Leg links of a walking robot turn on small ball bearings, and this part keeps each bearing on its stud. There are 24 in a robot.

- The stud is 5.98 mm in diameter, has an M3 thread through its middle, and ends 0.2 mm below the outer face of the bearing's inner ring.
- The inner ring is 6 mm inside and 8.4 mm outside. It is to be clamped.
- The shield round it lies 0.3 mm deeper. The outer ring's raised face starts at 13.6 mm in diameter. Both turn with the link and must stay free.
- A fall on the side may push the link outward with the robot's weight, 44 N.
- The screw head must not stand out, since cables and the other leg pass by.
- Indoor use; 120 a year.

Only the inner ring may be touched, so I make a plain disc of 10 mm diameter. It covers the 8.4 mm ring fully and reaches 0.8 mm over the shield, which lies 0.3 mm deeper. It ends 1.8 mm short of the outer ring's raised face. Since the stud stops 0.2 mm below the ring, the screw clamps the ring and not the stud.

A countersunk M3 head is 1.86 mm high, so a thickness of 2.2 mm takes it whole and leaves the outer face flush. The countersink is 6.7 mm wide, with 1.6 mm of rim left round it.

The piece is turned from 6061 bar: faced, countersunk, drilled and parted off in one clamping, then faced on its back. At 120 a year that is quick work. The 44 N of a fall is small against what an M3 screw holds.

The model, in FreeCAD:

```python
"""Pivot cap."""

import FreeCAD as App
import Part
from FreeCAD import Vector

M2, M25, M3 = 2, 2.5, 3
CLEAR = {M2: 2.2, M25: 2.7, M3: 3.2}
SINK = 2.24  # a countersunk head, in thread diameters
CAP = 10
CAP_T = 2.2


def countersunk(shape, top, points, size):
    sink_r = SINK * size / 2
    for x, y in points:
        hole = Part.makeCylinder(CLEAR[size] / 2, top + 2, Vector(x, y, -1))
        # 90 degree head: as deep as its radius
        head = Part.makeCone(0, sink_r, sink_r, Vector(x, y, top - sink_r))
        shape = shape.cut(hole).cut(head)
    return shape


cap = Part.makeCylinder(CAP / 2, CAP_T)
cap = countersunk(cap, CAP_T, [(0, 0)], M3)

result = cap.removeSplitter()
Part.show(result)
```
